It holds the motor of a robot arm's elbow in line with the gear. Positions are from the gear's face, toward the brake.

- The gear has a centring rim 90 mm across and 2 high.
- The joint's housing has a seat at 5, with a bore 115.1 mm across in front of it and a hole 90 mm across behind it. Twelve M5 screws on a 100 mm circle clamp gear, this part and housing together.
- That clamped joint passes 333 N m at peak.
- Stator: 85 mm across, from 9 to 31, bonded in. It must lose heat to the housing.
- Shaft bearing: 42 mm outside, 7 wide, from 39 to 46, slid in and held with retaining compound.
- A brake sits on the end at 48, held by three M3 studs on a 75 mm circle. Three 3 mm motor leads come out beside them.
- 100 needed yearly.

Gear, stator and bearing must share one axis, so I turn their seats in one clamping, from aluminium 6061-T6, which also carries the stator's heat to the housing.

The flange is 115 mm across and 5 mm thick, with twelve 5.5 mm holes. At 333 N m each screw position passes 333 / (12 x 0.05) = 555 N, which is little. A recess of 90.05 mm drops over the gear's rim.

The barrel has to pass a 90 mm hole and hold an 85 mm stator, so it is 89.5 mm outside with a wall of 2.2 mm. A 1 mm step stops the stator at 31 mm.

The end is 9 mm thick. It holds the bearing in a 42.025 mm seat behind a 2 mm lip, and gives the brake's M3 studs a full thread. Three 4.5 mm holes let the leads out.

CAD program (CadQuery, mm):

```python
"""Elbow motor can. The gear's face is at z = 57, and Z points toward the brake."""

import math
import cadquery as cq


def polar(radius, angle):
    return radius * math.cos(math.radians(angle)), radius * math.sin(math.radians(angle))


RUN = 0.05
CLEAR = {3: 3.4, 4: 4.5, 5: 5.5, 6: 6.6, 8: 9, 10: 11, 12: 13.5, 16: 17.5}  # ISO 273 medium
flange, seat, circle, screw, bolts = 115, 57, 100, 5, 12
outside, can_flange = 89.5, 5
body, stator = 90, 85
motor, bearing = (66, 88), (30, 42, 7)
can_end, posts = 105, 75
leads = (104, 120, 136)
SPLINE_PILOT = 2

low, top = can_end - 2 - bearing[2], can_end - 2
mouth = seat + SPLINE_PILOT + 0.5

# Section of (diameter, z)
section = [
    (body + 1, seat),
    (flange, seat),
    (flange, seat + can_flange),
    (outside, seat + can_flange),
    (outside, can_end - 1),
    (outside - 2, can_end),
    (bearing[1] - 3, can_end),
    (bearing[1] - 3, top),
    (bearing[1] + RUN / 2, top),
    (bearing[1] + RUN / 2, low),
    (stator - 2, low),
    (stator - 2, motor[1]),
    (stator + RUN, motor[1]),
    (stator + RUN, mouth),
    (body + RUN, mouth),
    (body + RUN, seat + 0.5),
]
can = (
    cq.Workplane("XZ")
    .polyline([(d / 2, z) for d, z in section])
    .close()
    .revolve(360, (0, 0, 0), (0, 1, 0))
)

bolt_holes = (
    cq.Workplane("XY", origin=(0, 0, seat))
    .polarArray(circle / 2, 180 / bolts, 360, bolts)
    .circle(CLEAR[screw] / 2)
    .extrude(can_flange)
)
post_holes = (
    cq.Workplane("XY", origin=(0, 0, low))
    .polarArray(posts / 2, 60, 360, 3)
    .circle(3 / 2)
    .extrude(can_end - low)
)
# the motor's leads
lead_holes = (
    cq.Workplane("XY", origin=(0, 0, low))
    .pushPoints([polar(posts / 2, a) for a in leads])
    .circle(4.5 / 2)
    .extrude(can_end - low)
)

result = can.cut(bolt_holes).cut(post_holes).cut(lead_holes)
```
